Where each arm of a spraying drone leaves the hub, a trim piece must cover the joint and shed spray and wash water. Take the arm's axis at the hub's face as datum. The arm is an eight-sided tube, 32 mm over flats, rising at 1.5°. The face is a metal block with four M3 threads on a 21 mm radius, at 45°. It is flanked above and below by 2 mm plates, whose outer surfaces lie 23.3 mm above and 22.7 mm below the axis. Level with the axis, a 2 mm slit runs from the tube to the block's end on one side, 26 mm out, and leads through the block into the hub. An M4 screw, which clamps the tube and goes in after the trim piece, crosses the slit; its hole begins 1.75 mm behind the face and 2.25 mm from the block's end. A drain hole under the tube, 25.5 mm from the face at its near edge, must stay open. The piece carries no flight load, but it is knocked in handling and stands in sun. The yearly need is 6,000.

Sun, knocks and 6,000 a year point to an injection moulding in white ASA, which weathers well without paint.

A round flange, 49 mm across and 3.5 mm thick, reaches 24.5 mm from the axis, so in the middle it laps over both plates' edges. In front of it an eight-sided body, 44 mm over flats, follows the tube. The whole is 21 mm long and leaves the drain hole free. It doesn't close the block's slit, though: the flange ends 1.5 mm short of the slit's outer end, and a wider one would still leave the slit open at the block's end, where spray would get into the hub. So before the collar goes on, the slit is filled with neutral-cure silicone along the block's whole face and end, 1.5 mm deep and flush with face, end and bore. It must go no deeper, or it fouls the clamping screw's thread, where threadlocker has to hold.

The body is hollow from the hub's side, so it weighs little. Its sides are about 2 mm thick, but its front is 3 mm, the flange 3.5 mm, and the wall between the upper screws' notches and the tube's opening only 0.9 mm. So it cools unevenly, and front and flange may sink a little. The hollow is 18 mm deep, which leaves 1.7 mm at the front's chamfered corners; 1 mm less would make the front 4 mm, twice the sides. The same core forms the tube's opening. That is 33 mm over flats at its tightest and is set 0.27 mm high, to share the arm's rise between both ends. The tube never has to bend the collar. But the gap round it lets water into the hollow, whose floor lies 3.8 mm below the opening's lower edge, so it would stand there against the hub. A groove across the flange's back at the bottom, 4 mm wide and 2 mm deep, lets it out from the hollow to the rim, which lies 1.8 mm below the lower plate. In front of the groove, 1.5 mm of the flange is left.

The four screw heads sit on the flange in notches down the body's slanting sides. The notches widen outward, so they leave the mould without slides.

The model, in FreeCAD:

```python
"""Root collar."""

import math
import FreeCAD as App
import Part
from FreeCAD import Vector


def sin(angle):
    return math.sin(math.radians(angle))


def cos(angle):
    return math.cos(math.radians(angle))


def tan(angle):
    return math.tan(math.radians(angle))


def circle_of(radius, count, first=0):
    """Points evenly spaced on a circle."""
    return [(radius * cos(first + 360 * k / count), radius * sin(first + 360 * k / count)) for k in range(count)]


DIHEDRAL = 1.5
CLEAR = {2: 2.4, 2.5: 2.9, 3: 3.4, 4: 4.5, 5: 5.5, 6: 6.6}
DRAFT, RIB_DRAFT = 1, 2  # of moulded walls; of ribs and pockets
COLLAR_D, COLLAR_L, COLLAR_FLATS, COLLAR_FLANGE = 49, 21, 44, 3.5  # the block's slit runs out past the flange, and is filled with silicone first
COLLAR_BODY, COLLAR_CHAMFER, COLLAR_WALL = 47, 3, 2  # it is hollow toward the hub
COLLAR_SCREWS, COLLAR_NOTCH, COLLAR_PLAY = circle_of(21, 4, 45), 6, 1
COLLAR_NICKS, COLLAR_NICK = [side + turn for side in (0, 180) for turn in (-27, 0, 27)], (2, 2, 2.5)  # in the flange's rim
COLLAR_DRAIN = (4, 2)  # a groove across the flange's back, at the bottom: width, depth
INNER_FLATS = 32
INNER_CORNER = 5
X = Vector(1, 0, 0)


def outline(points, station):
    """A wire through (y, z) corners at a station along X; a third number rounds that corner."""
    spots, runs = [Vector(station, p[0], p[1]) for p in points], []
    for k, p in enumerate(points):
        here, radius = spots[k], p[2] if len(p) > 2 else 0
        if not radius:
            runs.append((here,))
            continue
        back, on = (spots[k - 1] - here).normalize(), (spots[(k + 1) % len(spots)] - here).normalize()
        half = back.getAngle(on) / 2
        leg = radius / math.tan(half)
        middle = (back + on).normalize() * (radius / math.sin(half) - radius)
        runs.append((here + back * leg, here + middle, here + on * leg))
    edges = []
    for run, following in zip(runs, runs[1:] + runs[:1]):
        if len(run) == 3:
            edges.append(Part.Arc(*run).toShape())
        if (following[0] - run[-1]).Length > 1e-6:
            edges.append(Part.LineSegment(run[-1], following[0]).toShape())
    return Part.Wire(edges)


def regular(sides, flats, corner=0, station=0):
    """A regular polygon with a flat toward +y and round corners."""
    return outline([(*p, corner) for p in circle_of(flats / 2 / cos(180 / sides), sides, 180 / sides)], station)


def tapered(sides, flats, length, taper, corner=0):
    """A regular prism along X that narrows from its start."""
    inset = length * tan(taper)
    end = regular(sides, flats - 2 * inset, corner - inset if corner else 0, length)
    return Part.makeLoft([regular(sides, flats, corner), end], True, True)


def frustum(d, start, way, length, taper=DRAFT):
    """A boss or a cored hole that narrows from its start."""
    return Part.makeCone(d / 2, d / 2 - length * tan(taper), length, start, way)


rim, body, nose = COLLAR_D / 2, COLLAR_BODY / 2, COLLAR_L - COLLAR_CHAMFER

turned = frustum(COLLAR_BODY, Vector(0, 0, 0), X, nose).fuse(
    Part.makeCone(body - nose * tan(DRAFT), body - COLLAR_CHAMFER, COLLAR_CHAMFER, Vector(nose, 0, 0), X))
collar = tapered(8, COLLAR_FLATS, COLLAR_L, DRAFT / 2).common(turned)
for y, z in COLLAR_SCREWS:
    collar = collar.cut(frustum(COLLAR_NOTCH, Vector(0, y, z), X, COLLAR_L, -DRAFT))
collar = collar.fuse(frustum(COLLAR_D, Vector(0, 0, 0), X, COLLAR_FLANGE, RIB_DRAFT)).removeSplitter()

hollow = tapered(8, COLLAR_FLATS - 2 * COLLAR_WALL, nose, DRAFT, INNER_CORNER)
for y, z in COLLAR_SCREWS:
    hollow = hollow.cut(frustum(COLLAR_NOTCH + 2 * COLLAR_WALL, Vector(0, y, z), X, nose, -DRAFT))
collar = collar.cut(hollow)

bore = tapered(8, INNER_FLATS + COLLAR_PLAY + 2 * COLLAR_L * tan(DRAFT / 2), COLLAR_L, DRAFT / 2, INNER_CORNER)
bore.translate(Vector(0, 0, COLLAR_L / 2 * tan(DIHEDRAL)))  # it has room for the arm's rise
collar = collar.cut(bore)

for y, z in COLLAR_SCREWS:
    collar = collar.cut(frustum(CLEAR[3], Vector(0, y, z), X, COLLAR_FLANGE, -DRAFT))

depth, height, width = COLLAR_NICK
for turn in COLLAR_NICKS:
    nick = Part.makeBox(depth, height, width, Vector(COLLAR_FLANGE - depth, rim - height / 2, -width / 2))
    nick.rotate(Vector(0, 0, 0), X, turn)
    collar = collar.cut(nick)

# water leaves the hollow here
half = COLLAR_DRAIN[0] / 2
floor = half - COLLAR_DRAIN[1] * tan(RIB_DRAFT)
section = Part.makePolygon([
    Vector(0, -half, 0),
    Vector(COLLAR_DRAIN[1], -floor, 0),
    Vector(COLLAR_DRAIN[1], floor, 0),
    Vector(0, half, 0),
    Vector(0, -half, 0),
])
collar = collar.cut(Part.Face(section).extrude(Vector(0, 0, -COLLAR_D)))

result = collar.removeSplitter()
Part.show(result)
```
